- Closes the front of a rotary actuator, and holds the one bearing that locates its shaft along the axis.
- Datum: the housing's front face, 80 mm across, and the shaft's axis.
- Housing: bore of 53 mm; four M4 threads at ±23, ±23 mm. A cross cylinder opens into the bore 21 mm behind the face.
- Two M5 cap screws lie sunk in the face at ±15 mm, 29.5 mm above the axis. They must be reachable with the cover fitted.
- Bearing: 6004, 20 x 42 x 12 mm, its front side level with the datum.
- In front, a lever turns 7 mm from the face. Its hub, 26 mm across, reaches in to the bearing's inner ring.
- Load: 2.5 kN radial and 165 N along the axis, both ways.
- 150 a year.

One turned piece does three jobs: register, bearing seat and lid. Spigot, seat and circlip groove are cut in one chucking, so the bearing runs true to the housing. The material is 6061, painted outside.

The spigot is 52.96 mm across and 18 mm long, which stops about 3 mm before the cross cylinder's opening. That length holds the 12 mm bearing, a 1.85 mm groove for the circlip and about 4 mm of metal behind it. The bearing sits between this circlip and a lip with a 36 mm hole, so it is held in both directions. The lever's hub passes through the same hole.

The flange is 5 mm thick and its M4 screws are countersunk, which leaves 2 mm to the turning lever. Two 9.5 mm holes let the housing screws and their key through, so the actuator can be mounted as a finished unit.

The model, in CadQuery:

```python
"""Bearing cover. Holds the front bearing between its lip and a circlip: this one alone locates the shaft.

Modelled lying down: z counts from the housing's front face toward the lever, and the actuator's up is -y.
"""

import cadquery as cq


def four(a, b):
    return [(-a, -b), (a, -b), (a, b), (-a, b)]


def pair(a, *others):
    return [(side * a, b) for b in others for side in (-1, 1)]


M3 = (3, 0.5)
M4 = (4, 0.7)
M5 = (5, 0.8)
M6 = (6, 1)
M8 = (8, 1.25)
CLEARANCE = {M3: 3.4, M4: 4.5, M5: 5.5, M6: 6.6, M8: 9}
COUNTERBORE = {M3: 6, M4: 8, M5: 9.5, M6: 11, M8: 14}
HEAD_CONE = 2.24  # ISO 10642: head diameter over thread diameter
LEAD = 0.5  # lead-in of bores and shaft ends
DRUM_D = 80
BEARING_D = 42
BEARING_W = 12
BEARING_LIP = 36
CIRCLIP_GROOVE = (44.5, 1.85)
GEAR_ROOM = 53
COVER_T, COVER_SPIGOT, COVER_SCREWS = 5, 18, four(23, 23)
HOUSING_SCREWS = pair(15, 29.5)

spigot_r = (GEAR_ROOM - 0.04) / 2
drum_r = DRUM_D / 2
bearing_r = BEARING_D / 2
lip_r = BEARING_LIP / 2
groove_r = CIRCLIP_GROOVE[0] / 2
groove_end = -BEARING_W - CIRCLIP_GROOVE[1]

profile = [
    # outside, from the spigot's end to the front
    (spigot_r - LEAD, -COVER_SPIGOT),
    (spigot_r, -COVER_SPIGOT + LEAD),
    (spigot_r, 0),
    (drum_r, 0),
    (drum_r, COVER_T - LEAD),
    (drum_r - LEAD, COVER_T),
    # bore, back through the lip, the bearing seat and the circlip groove
    (lip_r, COVER_T),
    (lip_r, 0),
    (bearing_r, 0),
    (bearing_r, -BEARING_W),
    (groove_r, -BEARING_W),
    (groove_r, groove_end),
    (bearing_r, groove_end),
    (bearing_r, -COVER_SPIGOT + LEAD),
    (bearing_r + LEAD, -COVER_SPIGOT),
]

cover = (
    cq.Workplane("XZ")
    .polyline(profile)
    .close()
    .revolve(360, (0, 0), (0, 1))
    .faces(">Z")
    .workplane(origin=(0, 0, COVER_T))
    .pushPoints(COVER_SCREWS)
    .cskHole(CLEARANCE[M4], HEAD_CONE * M4[0], 90)
    .faces(">Z")
    .workplane(origin=(0, 0, COVER_T))
    .pushPoints([(x, -z) for x, z in HOUSING_SCREWS])
    .hole(COUNTERBORE[M5])  # the actuator is fitted with its cover on
)

result = cover
```
